- Bracket for an LED bar light that reaches out over a conveyor from a level beam.
- Datum: an M6 screw through the beam's upright front face, which is 35 high.
- The light's top lies 24 below that screw. The light is 410 long, 45 wide and weighs 0.53 kg.
- M5 threads in its top, 40, 150, 260 and 370 out from the beam's face.
- Each light must shift sideways by at least 8 each way, to trim the lighting.
- Held at one end only; still air, indoors.
- 300 a year.

One strip with one bend makes the whole bracket: a short leg against the beam and a long one over the light. I laser-cut it from 5 mm steel, 36 wide, and bend it with a 5 mm inside radius. The short leg covers the beam's face up to its top edge and has a 6.6 hole.

Four slots, 26 x 5.5, lie across the long leg and give the light about 10 each way. They also make the weak section, with only 10 of width left. At the first slot the light and the strip bend it with about 1.8 N m. Over 10 × 5² / 6 = 42 mm³ that is 43 MPa, even if the light's own stiffness gives no help, and S235 takes this easily.

CAD program (CadQuery, mm):

```python
"""Light strap."""

import cadquery as cq

CLEAR = {3: 3.4, 4: 4.5, 5: 5.5, 6: 6.6, 8: 9, 10: 11, 12: 13.5}
STRAP_SLOT = 26
CROSSBAR = (600, 35, 8)
LIGHT = (45, 410, 28)
STRAP_W = 36
STRAP_T = 5
STRAP_DROP = 24
LIGHT_SCREWS = [(0, -y) for y in (40, 150, 260, 370)]


def make_light_strap():
    """A bent strip: its short leg stands on y = 0 round the crossbar's screw, and its long one carries a light toward -y."""
    strap = (
        cq.Workplane("YZ")
        .polyline(
            [
                (0, CROSSBAR[1] / 2),
                (-STRAP_T, CROSSBAR[1] / 2),
                (-STRAP_T, STRAP_T - STRAP_DROP),
                (-LIGHT[1], STRAP_T - STRAP_DROP),
                (-LIGHT[1], -STRAP_DROP),
                (0, -STRAP_DROP),
            ]
        )
        .close()
        .extrude(STRAP_W / 2, both=True)
    )
    for corner, r in ((0, -STRAP_DROP), 2 * STRAP_T), ((-STRAP_T, STRAP_T - STRAP_DROP), STRAP_T):
        strap = strap.edges("|X").edges(cq.selectors.NearestToPointSelector((0, *corner))).fillet(r)

    screw = cq.Workplane("XZ", origin=(0, 1, 0)).circle(CLEAR[6] / 2).extrude(STRAP_T + 2)
    slots = (
        cq.Workplane("XY", origin=(0, 0, -STRAP_DROP))
        .pushPoints(LIGHT_SCREWS)
        .slot2D(STRAP_SLOT, CLEAR[5])
        .extrude(STRAP_T)
    )
    return strap.cut(screw).cut(slots)


result = make_light_strap()
```
